Design the plate that closes the underside of a robot's hull and carries its battery pack.

It bolts up against a steel frame, 444 x 1,116 mm outside, with an opening of 384 x 1,056. Datum is the frame's centre. M8 threads lie in two long rows at 207 mm to each side, ten in each, evenly spread over 1,086 mm; two more lie at each end, 69 to each side. A 2 mm rubber gasket between is squeezed to 1.7.

Three steel rails, each 760 mm long, are welded on top and carry some 70 kg of battery and electrics: one 140 mm to each side, from the front end back, and one in the middle, from the rear end forward. The hull holds gas at up to 40 mbar and must stay tight in standing water. Stones will strike the underside. 200 a year.

Gas on the opening pushes with 0.004 MPa x 384 x 1,056 = 1.6 kN and the pack weighs 0.7. Shared by 24 screws that is about 100 N each, so strength isn't the issue. The lid has to press the gasket evenly and survive stones.

I choose flat S235, 6 mm thick, since the steel rails are welded to it and stiffen it. It weighs 23 kg; 10 mm would weigh 39. The rails hang on the plate and end short of the frame, so it spans the 414 mm between the long screw rows. There the gas bends it with about 14 MPa, still little for S235.

The outline follows the frame, with 15 mm corners. The 24 holes are 9 mm, so each M8 has half a millimetre all round for errors between two laser-cut patterns. Outline and holes come from one laser cut, with no folding, and the plate is painted together with its rails.

The model, in CadQuery:

```python
"""Belly lid. The frame's centre lies at y = -44, the front is toward -y, and the underside is at z = 0."""

import math
import cadquery as cq

BELLY_T = 6
LID_LAP = 30
BELLY_HATCH = (192, -572, 484)


def lid_screws(hatch):
    x, y0, y1 = hatch[0] + LID_LAP / 2, hatch[1] - LID_LAP / 2, hatch[2] + LID_LAP / 2
    rows = math.ceil((y1 - y0) / 125)
    return [(s * x, y0 + (y1 - y0) * k / rows) for k in range(rows + 1) for s in (1, -1)] + [(s * x / 3, y) for y in (y0, y1) for s in (1, -1)]


def lid_outline(hatch, lap=LID_LAP):
    return (
        cq.Sketch()
        .push([(0, (hatch[1] + hatch[2]) / 2)])
        .rect(2 * (hatch[0] + lap), hatch[2] - hatch[1] + 2 * lap)
        .reset()
        .vertices()
        .fillet(15)
    )


result = (
    cq.Workplane("XY")
    .placeSketch(lid_outline(BELLY_HATCH))
    .extrude(BELLY_T)
    .faces(">Z")
    .workplane(origin=(0, 0, 0))
    .pushPoints(lid_screws(BELLY_HATCH))
    .hole(9)
)
```
